- Keeps the glued feet of two thin plastic strips from lifting out of a swimmer's paddle.
- The feet lie flush in the top of a wooden block, 6 mm wide and 3 mm high in section.
- Datum: the hinge axis across the block, X rearward. The feet are flat from X −4.3 to −1.3. The groove of the hinge sleeve begins at X −1.2 and must stay free.
- The strips' pull is slight: the drive gives 0.12 N mm at most, but it reverses several times a second.
- The block swings inside a hull, and the space below it is shared with a second paddle, so little thickness can be spared.
- Permanently in fresh water. The technician fits it by hand, as the paddle's last piece, before the paddle goes into the hull.
- Twenty a year.

The glue under the feet is loaded in peel, its weakest direction, and the load reverses with each stroke. A wrap round the whole section turns that peel into a pull along the wrap.

I use self-adhesive EPDM tape, which stands water and stretches enough to lie tight round the corners. It is cut flat as a strip and wound on by hand, so it needs no clip.

At 2.5 mm wide and placed from X −4 to −1.5, it covers nearly all of the flat feet and stays 0.3 mm clear of the sleeve's groove. The tape is 0.3 mm thick, so it takes little of the room under the block.

It goes round once. The ends butt on the underside with a 0.1 mm gap, away from the strips, because an overlap would double the thickness on the side that faces the other paddle.

CAD program (CadQuery, mm):

```python
"""Paddle band. X runs rearward from its front edge, which lies at X -4 from the hinge axis. Z 0 is the block's underside."""

import cadquery as cq

BAND_W = 2.5
BAND_T = 0.3
BAND_SEAM = 0.1
PADDLE_T = 3
PADDLE_W = 6
width = PADDLE_W
height = PADDLE_T

opening = (
    cq.Workplane("YZ", origin=(0, 0, height / 2))
    .rect(width, height)
    .extrude(BAND_W)
    .edges("|X")
    .fillet(BAND_T)
)
seam = cq.Workplane("YZ").rect(BAND_SEAM, 3 * BAND_T).extrude(BAND_W)

wrap = (
    cq.Workplane("YZ", origin=(0, 0, height / 2))
    .rect(width + 2 * BAND_T, height + 2 * BAND_T)
    .extrude(BAND_W)
    .edges("|X")
    .fillet(2 * BAND_T)
    .cut(opening)
    .cut(seam)
)

result = wrap
```
